The upper frame of a telescope mount holds a five-stage belt drive for the level axis; 50 are needed a year, for dry nights outdoors. From that axis in the outer face (x across, y up, z inward, mm) it locates two bearings 72 across and 9 wide at z 6–15 and 45–54; 8 mm drive bars at (−48.4, 54.7), (−11.1, 73.2), (−50, 95) and (−62, −6), 80 long from z 10.8, 3, 10.8 and 10.8; a brace at z 84.9 on (−62, −44), (14, 110), (−22, 110) and (−73, 84); a motor plate at z 32.7 about (44, 73.2); the lower housing, 170 wide, at y −56, with two upright 8 mm bars at x ±77.5, z 44; and a cover and electronics bracket at z 99. 4 kg hangs 58 mm outside the face, the last belt pulls up to 168 N, and belts are tensioned from outside.

Bearings, bars and motor must stay in line under belt pull, so one piece holds them all: a tray 170 x 178 x 99 mm with 4 mm walls, open at the back. It is printed in PETG on its face. The bearing seat and drive-bar sockets then stand upright, and the nozzle draws them round.

The bearing tower is 80 mm across, which leaves 4 mm round most of a seat of 71.91 mm, a press fit of 0.09. Ribs up to z 36 tie the tower to the walls against the last belt's 168 N. The four bar sockets are reamed to 7.95 mm to grip their bars.

Holes toward the lower housing lie flat in the printer, so they get a blunt point at the top and need no support. The cover's bosses grow out of the side walls on slopes for the same reason. Ribs 15 mm wide behind the walls seat four of the five tension screws, and all five heads are reached from outside.

The model, in build123d:

```python
"""Altitude housing."""

import math
from collections import namedtuple
from build123d import *

UP = (Align.CENTER, Align.CENTER, Align.MIN)
CUT = Mode.SUBTRACT
CENTRE = (0, 0)


def polar(radius, angle, about=CENTRE):
    return about[0] + radius * math.cos(math.radians(angle)), about[1] + radius * math.sin(math.radians(angle))


def square_of(length, width, about=CENTRE):
    return [(about[0] + i * length / 2, about[1] + j * width / 2) for i in (-1, 1) for j in (-1, 1)]


def whole_layers(height):
    """The nearest height below that the two housings can be printed to."""
    return LAYER * math.floor(round(height / LAYER, 3))


LAYER = 0.3  # of the two housings
PRESS = 0.05
MAIN_PRESS = 0.09
END_FLOAT = 0.4  # over each stack on a bar, so that the brace never loads its bearings
PLAY = 0.3  # between printed pieces that slip together
LEAD_IN = 0.5
Screw = namedtuple("Screw", "d length pilot clear pocket bridge")  # bridge: the step of a seat that is printed over its pocket
M5 = Screw(5, 20, 4, 5.5, 10.5, 0.4)  # thread-forming screws for plastic
M5_HEAD = 4.4  # room for the head's height
BOSS_D = 12
COLUMN_W, COLUMN_X, COLUMN_EDGE = 170, -4, 1.5  # width, middle line beside the azimuth axis, chamfer
FRAME_L, AXIS_EDGE = 178, 56  # a housing's length, and its output axis from the near end
ALTITUDE_H = 99
WALL = 4
FAR_END = FRAME_L - AXIS_EDGE
SLOTS, SLOT_L, SLOT_W, SLOT_TURN = [(-39, 26.5), (-49, 38.5)], 19.5, 6, 54.5  # in the altitude housing's face
SEAM_X, SEAM_RIB, SEAM_GRIP = COLUMN_W / 2 - 7.5, 15, whole_layers(7)  # ribs that join the two housings
SEAM_SCREWS = [(side * x, depth) for side in (-1, 1) for x, depth in ((40, 7.5), (SEAM_X, 7.5), (SEAM_X, 88.5))]  # across, behind the face
SEAM_BARS = [(side * SEAM_X, 44) for side in (-1, 1)]
COVER_SCREWS = [(side * SEAM_X, -10) for side in (-1, 1)]
PITCH = 3
BELT_BACK = 0.8
SMALL, LARGE, OUTPUT = 20, 60, 100  # teeth: four stages of 3 to 1 and one of 5 to 1, 405 to 1 in all
BELT_TEETH = {1: 79, 2: 71, 3: 71, 4: 71, 5: 116}  # 237, 213 and 348 long
LEVEL_STEP = 14
LEVEL = {stage: 18 + LEVEL_STEP * (stage - 1) for stage in BELT_TEETH}  # the middle of each belt
BAR_D = 8
BAR_L = 80
BAR_BOSS = 15
BAR_PRESS, BAR_SLIP = BAR_D - PRESS, BAR_D + 0.2  # holes that grip a bar, and printed ones that slip over it
EVEN_BAR = polar(73, 131.5)  # carries compound pulleys 2 and 4
ODD_BAR = polar(41.6, 26.5, EVEN_BAR)  # carries 1 and 3; at these centres the arms take belts 0.5 short to 1.7 long
REAR_PIVOT, FRONT_PIVOT = (-50, 95), (-62, -6)  # arms A and C, arms B and D
ARM_T = 13
PULLEY_FOOT, PULLEY_TOP = -3.5, 20.5  # a compound pulley's two bearing faces, from the middle of its large wheel
SHORT_SPACER, LONG_SPACER = 2 * LEVEL_STEP - PULLEY_TOP + PULLEY_FOOT, 2 * LEVEL_STEP - ARM_T  # a turning wheel stays 1.5 from every pier and arm
BAR_SEATS = {ODD_BAR: whole_layers(LEVEL[1] + PULLEY_FOOT - SHORT_SPACER), EVEN_BAR: whole_layers(LEVEL[2] + PULLEY_FOOT - SHORT_SPACER),
             REAR_PIVOT: whole_layers(LEVEL[2] - ARM_T / 2), FRONT_PIVOT: whole_layers(LEVEL[3] - ARM_T / 2)}  # where each stack begins
BAR_TOPS = {ODD_BAR: LEVEL[3] + PULLEY_TOP + SHORT_SPACER + END_FLOAT, EVEN_BAR: LEVEL[4] + PULLEY_TOP + SHORT_SPACER + END_FLOAT,
            REAR_PIVOT: LEVEL[4] + ARM_T / 2 + LONG_SPACER + END_FLOAT, FRONT_PIVOT: LEVEL[5] + ARM_T / 2 + END_FLOAT}  # where the brace ends it
BAR_FEET = {bar: whole_layers(3 if bar == ODD_BAR else 11) for bar in BAR_SEATS}  # the floors of the sockets
SEAM_SOCKET = BAR_L / 2 + LEAD_IN
IDLER_D = 17
IDLER_BACK_OFF = 2.6
ADJUSTER_H = 10
ADJUSTER_PLAY = 0.2
PULL_SEAT = 3
PULL_RIB = 15
Pull = namedtuple("Pull", "seat heading z gap")  # a tension screw: under its head, the way that its head faces, height, take-up
Arm = namedtuple("Arm", "pivot reach swing pull screws")  # swing: its angle with the belt slack, and overtight; screws: radius and angle from the pivot
SIDE_SEAT = COLUMN_W / 2 - M5_HEAD
ARMS = {**{stage: Arm(REAR_PIVOT, 26, (-8, -20), Pull((-71, FAR_END - M5_HEAD), 90, LEVEL[stage], 2.2), [(13, -14), (9.5, 70), (11.5, 158)]) for stage in (2, 4)},
        3: Arm(FRONT_PIVOT, 55.5, (52, 59), Pull((-SIDE_SEAT, 15), 180, LEVEL[3], 1.7), [(42, 55), (28, 62), (10.5, 75)]),
        5: Arm(FRONT_PIVOT, 37, (90, 76), Pull((-75, -28.5), 180, LEVEL[5], 3), [(24, 82), (10.5, 82), (11, -85)])}
MOTOR_S = 42.3
PLATE_T = 4
PLATE_SLOTS = (22, 55)
PLATE_Z = LEVEL[1] + 14.7  # the motor plate's front face
MOTOR_PULL = Pull((SIDE_SEAT + COLUMN_X, ODD_BAR[1]), 0, PLATE_Z + PLATE_T - ADJUSTER_H / 2 - ADJUSTER_PLAY, 2.5)
MAIN_OD = 72
MAIN_W = 9
MAIN_OUTER = 67
MAIN_Z, MAIN_SPAN = 6, 30
DRAW_GAP = 0.6  # left under the cap and under the output pulley, so that their screws squeeze the bearings' rings
OUTER_TOP = MAIN_Z + 2 * MAIN_W + MAIN_SPAN
MAIN_BORE = MAIN_OD - MAIN_PRESS
TOWER_D, TOWER_H = 80, OUTER_TOP + 4 * LAYER
RIB_SIDES, RIB_H = (-3, 9), 36  # the ribs that stay the tower against the last belt's pull
CAP_Z, CAP_T, CAP_LUG, CAP_CIRCLE = TOWER_H + DRAW_GAP, 5, 10, 41.5
CAP_TURNS = [173 + 53 * k for k in range(6)]  # the lugs leave free the side where the pulleys and idler B run
CAP_SCREWS = [polar(CAP_CIRCLE, turn) for turn in CAP_TURNS]
BRACE_Z, BRACE_T, BRACE_POSTS = BAR_TOPS[EVEN_BAR], 9, [(-62, -44), (14, 110), (-22, 110), (-73, 84)]
BRACE_TOP = BRACE_Z + BRACE_T
BRACKET_SCREWS = [(-4, 113), (70, 113)]
BRACKET_REST = (58, 25)


def pitch_radius(teeth):
    return teeth * PITCH / (2 * math.pi)


def wraps(wheels):
    """For a band that runs anticlockwise over wheels (x, y, r), r negative where it is pressed inward:
    each wheel with the angle at which the band arrives, the angle of wrap and the straight run that follows."""
    runs = []
    for (x1, y1, r1), (x2, y2, r2) in zip(wheels, wheels[1:] + wheels[:1]):
        apart = math.hypot(x2 - x1, y2 - y1)
        lean = math.asin((r1 - r2) / apart)
        runs.append((math.atan2(y2 - y1, x2 - x1) + lean - math.pi / 2, apart * math.cos(lean)))
    found = []
    for wheel, (arrives, _), (leaves, run) in zip(wheels, runs[-1:] + runs, runs):
        way = math.copysign(1, wheel[2])
        found.append((wheel, arrives, way * (way * (leaves - arrives) % math.tau), run))
    return found


def band_length(wheels):
    return sum(r * wrap + run for (_, _, r), _, wrap, run in wraps(wheels))


def belt_wheels(stage, setting):
    """Large wheel, small wheel and idler of a stage. setting: the motor's distance in stage 1, the arm's angle in the others."""
    large = (*CENTRE, pitch_radius(OUTPUT)) if stage == 5 else (*(ODD_BAR if stage % 2 else EVEN_BAR), pitch_radius(LARGE))
    if stage == 1:
        return [large, (*polar(setting, 0, ODD_BAR), pitch_radius(SMALL))]
    arm = ARMS[stage]
    return [large, (*(EVEN_BAR if stage % 2 else ODD_BAR), pitch_radius(SMALL)), (*polar(arm.reach, setting, arm.pivot), -IDLER_D / 2 - BELT_BACK)]


def tensioned(stage):
    """The wheels of a stage with its belt just taut."""
    slack, tight = ARMS[stage].swing if stage in ARMS else (50, 60)
    for _ in range(40):
        middle = (slack + tight) / 2
        slack, tight = (middle, tight) if band_length(belt_wheels(stage, middle)) < BELT_TEETH[stage] * PITCH else (slack, middle)
    return belt_wheels(stage, slack)


WHEELS = {stage: tensioned(stage) for stage in BELT_TEETH}
MOTOR_AT = WHEELS[1][1][:2]
IDLERS = {stage: WHEELS[stage][2][:2] for stage in ARMS}
PLATE_SCREWS = square_of(*PLATE_SLOTS, MOTOR_AT)


def rounds(places, d, z0, z1, mode=Mode.ADD):
    """Upright bosses, or with CUT holes, from z0 to z1."""
    with Locations(*[(x, y, z0) for x, y in places]):
        Cylinder(d / 2, z1 - z0, align=UP, mode=mode)


def block(xs, ys, zs, mode=Mode.ADD):
    """A box between two values of x, of y and of z."""
    with Locations((sum(xs) / 2, sum(ys) / 2, sum(zs) / 2)):
        Box(abs(xs[1] - xs[0]), abs(ys[1] - ys[0]), abs(zs[1] - zs[0]), mode=mode)


def piers(places, size, z0, z1, xs=(), ys=(), near=17, mode=Mode.ADD):
    """Square posts (or with CUT shafts) with cut corners, each drawn out to those of the lines xs and ys that are near it."""
    for place in places:
        spans = [[at - size / 2, at + size / 2, *[line for line in lines if abs(line - at) < near]] for at, lines in zip(place, (xs, ys))]
        with BuildSketch(Pos(*[(min(span) + max(span)) / 2 for span in spans], z0)) as plan:
            Rectangle(*[max(span) - min(span) for span in spans])
            chamfer(plan.vertices(), size / 5)
        extrude(plan.sketch, amount=z1 - z0, mode=mode)


def mouths(places, d, z, facing=1):
    """Lead-in chamfers on upright holes that open at z, upward or (facing -1) downward."""
    with Locations(*[Pos(x, y, z - facing * LEAD_IN) * Rot(90 - 90 * facing, 0, 0) for x, y in places]):
        Cone(d / 2, d / 2 + LEAD_IN, LEAD_IN, align=UP, mode=CUT)


def section(*points):
    """A half section through (radius, z), to be revolved about z."""
    with BuildSketch(Plane.XZ, mode=Mode.PRIVATE) as half:
        Polygon(*points, align=None)
    return half.sketch


def teardrop(plane, d, length):
    """A lying hole along the plane's normal, with a blunt point toward its x, so that it prints without support."""
    r, crown = d / 2, d / 2 + 0.4
    with BuildSketch(plane) as hole:
        Circle(r)
        Polygon(CENTRE, polar(r, -45), (crown, crown - r * math.sqrt(2)), (crown, r * math.sqrt(2) - crown), polar(r, 45), align=None)
    extrude(hole.sketch, amount=length, mode=CUT)


def corbel(place, size, z0, z1, root):
    """A square boss that grows out of a wall at root, on a slope that prints without support."""
    out = Vector(place) - Vector(root)
    reach = out.length + size / 2
    with BuildSketch(Plane(Vector(root), out, out.cross(Vector(0, 0, 1)))) as side:
        Polygon((0, z0 - 1.2 * reach), (reach, z0), (reach, z1), (0, z1), align=None)
    extrude(side.sketch, amount=size / 2, both=True)


def tower(z0, z1):
    """The bearing tower's outline, with six lugs."""
    with BuildSketch(Plane.XY.offset(z0)) as plan:
        Circle(TOWER_D / 2)
        with Locations(*[Rot(0, 0, turn) * Pos(CAP_CIRCLE + CAP_LUG / 2, 0) for turn in CAP_TURNS]):
            Trapezoid(1.6 * CAP_LUG, 0.9 * CAP_LUG, 60, rotation=-90, align=(Align.CENTER, Align.MAX))
    extrude(plan.sketch, amount=z1 - z0)


def on_pull(pull, along, across=0):
    """A point in plan, measured from under a tension screw's head."""
    return polar(across, pull.heading + 90, polar(along, pull.heading, pull.seat))


def pull_block(pull, alongs, width, zs, mode=Mode.ADD):
    (x0, y0), (x1, y1) = on_pull(pull, alongs[0], -width / 2), on_pull(pull, alongs[1], width / 2)
    block((x0, x1), (y0, y1), zs, mode)


def pull_hole(pull, crown=1):
    """The seat of a tension screw's head; crown: the way that is up in the printer."""
    for along, d, length in ((0, M5.pocket, 15), (-PULL_SEAT, M5.clear, PULL_SEAT)):
        teardrop(Plane((*on_pull(pull, along), pull.z), (0, 0, crown), (*polar(1, pull.heading), 0)), d, length)


def wall_lines(middle):
    """Lines just inside a housing's outer faces, to which its posts run."""
    return [middle + side * (COLUMN_W / 2 - 1) for side in (-1, 1)], [1 - AXIS_EDGE, FAR_END - 1]


def reducer_housing(middle, height):
    """The tray that carries one reducer; middle: where its middle line lies beside the output axis."""
    left, right = middle - COLUMN_W / 2, middle + COLUMN_W / 2
    with BuildPart() as housing:
        block((left, right), (-AXIS_EDGE, FAR_END), (0, height))
        chamfer(housing.edges() - housing.edges().group_by(Axis.Z)[-1], COLUMN_EDGE)
        block((left + WALL, right - WALL), (WALL - AXIS_EDGE, FAR_END - WALL), (WALL, height), CUT)
        # bearing tower, with lugs for the cap
        tower(WALL, TOWER_H)
        block((left + 1, 0), RIB_SIDES, (WALL, RIB_H))
        block((0, right - 1), [-y for y in RIB_SIDES], (WALL, RIB_H))
        block((RIB_SIDES[0], -RIB_SIDES[0]), (1 - AXIS_EDGE, 0), (WALL, RIB_H))
        backed_off = Vector(FRONT_PIVOT) + (Vector(IDLERS[3]) - Vector(FRONT_PIVOT)).rotate(Axis.Z, -IDLER_BACK_OFF)
        rounds([(backed_off.X, backed_off.Y)], IDLER_D + 2 * PLAY, BAR_SEATS[FRONT_PIVOT], TOWER_H, CUT)  # room for idler B
        lip, seat = MAIN_OUTER / 2, MAIN_BORE / 2
        revolve(section((0, 0), (lip + LEAD_IN, 0), (lip, LEAD_IN), (lip, MAIN_Z), (seat, MAIN_Z), (seat, TOWER_H - LEAD_IN), (seat + LEAD_IN, TOWER_H), (0, TOWER_H)), Axis.Z, mode=CUT)
        rounds(CAP_SCREWS, M5.pilot, CAP_Z + CAP_T - M5.length - 2, TOWER_H, CUT)
        # sockets for the four bars
        for bar, top in BAR_SEATS.items():
            piers([bar], BAR_BOSS, WALL, top)
            rounds([bar], BAR_PRESS, BAR_FEET[bar], top, CUT)
            mouths([bar], BAR_PRESS, top)
        # two ledges for the motor plate
        piers(PLATE_SCREWS[:2], BOSS_D - 1, WALL, PLATE_Z, xs=[PLATE_SCREWS[2][0] + (BOSS_D - 1) / 2], near=MOTOR_S)
        rounds(PLATE_SCREWS, M5.pilot, PLATE_Z + PLATE_T - M5.length - 2, PLATE_Z, CUT)
        # posts for the brace
        piers(BRACE_POSTS, BOSS_D, WALL, BRACE_Z, *wall_lines(middle))
        rounds(BRACE_POSTS, M5.pilot, BRACE_TOP - M5_HEAD - M5.length - 2, BRACE_Z, CUT)
        # ribs that seat the tension screws; the screw of arm D only passes through
        for pull, wall in ((MOTOR_PULL, right - WALL), (ARMS[3].pull, -left - WALL), (ARMS[4].pull, FAR_END - WALL)):
            inward = wall - abs(pull.seat[pull.heading == 90])
            pull_block(pull, (-PULL_SEAT, inward), PULL_RIB, (WALL, pull.z + PULL_RIB / 2 + 0.5))
        for pull in (MOTOR_PULL, *(arm.pull for arm in ARMS.values())):
            pull_hole(pull)
        teardrop(Plane((left, ARMS[5].pull.seat[1], LEVEL[5]), (0, 0, 1), (1, 0, 0)), M5.pocket, WALL)
    return housing.part


inside = COLUMN_W / 2 - WALL
with BuildPart() as housing:
    add(reducer_housing(0, ALTITUDE_H))
    # the lower edge of the face is only broken, so that the seam is a fine line
    with BuildSketch(Plane.YZ):
        Polygon((-AXIS_EDGE, LEAD_IN), (LEAD_IN - AXIS_EDGE, 0), (WALL - AXIS_EDGE, 0), (WALL - AXIS_EDGE, WALL), (-AXIS_EDGE, WALL), align=None)
    extrude(amount=COLUMN_W / 2 - COLUMN_EDGE, both=True)
    # the two slots in the face, which look onto compound pulley 2
    with BuildSketch() as slots:
        with Locations(*SLOTS):
            Rectangle(SLOT_L, SLOT_W, rotation=SLOT_TURN)
        chamfer(slots.vertices(), SLOT_W / 4)
    extrude(amount=BAR_SEATS[EVEN_BAR], mode=CUT)
    # blocks for the seam's screws and bars
    for places, length in ((SEAM_SCREWS, M5.length - SEAM_GRIP + 1), (SEAM_BARS, SEAM_SOCKET)):
        for x, z in places:
            across = (x - BOSS_D / 2, x + BOSS_D / 2) if abs(x) < SEAM_X else (math.copysign(SEAM_X - 6.5, x), math.copysign(inside, x))
            block(across, (WALL - AXIS_EDGE, length + 2 - AXIS_EDGE), (WALL, min(z + SEAM_RIB / 2, ALTITUDE_H)))
    for x, z in SEAM_SCREWS:
        teardrop(Plane((x, -AXIS_EDGE, z), (0, 0, 1), (0, 1, 0)), M5.pilot, M5.length - SEAM_GRIP + 1)
    for x, z in SEAM_BARS:
        teardrop(Plane((x, -AXIS_EDGE, z), (0, 0, 1), (0, 1, 0)), BAR_SLIP, SEAM_SOCKET)
        with Locations(Plane((x, -AXIS_EDGE, z), z_dir=(0, 1, 0))):
            Cone(BAR_SLIP / 2 + LEAD_IN, BAR_SLIP / 2, LEAD_IN, align=UP, mode=CUT)
    # bosses for the cover and the electronics bracket
    for x, y in COVER_SCREWS:
        corbel((x, y), BOSS_D, ALTITUDE_H - M5.length, ALTITUDE_H, (math.copysign(inside + 1, x), y))
    for x, y in BRACKET_SCREWS:
        corbel((x, y), BOSS_D - 1, ALTITUDE_H - M5.length, ALTITUDE_H, (x, FAR_END - WALL + 1))
    piers([BRACKET_REST], BOSS_D, WALL, BRACE_Z, xs=[inside + WALL - 1], near=COLUMN_W / 2)
    piers([BRACKET_REST], BOSS_D, BRACE_Z, ALTITUDE_H)
    rounds(COVER_SCREWS + BRACKET_SCREWS, M5.pilot, ALTITUDE_H - M5.length + 2, ALTITUDE_H, CUT)

result = housing.part
```
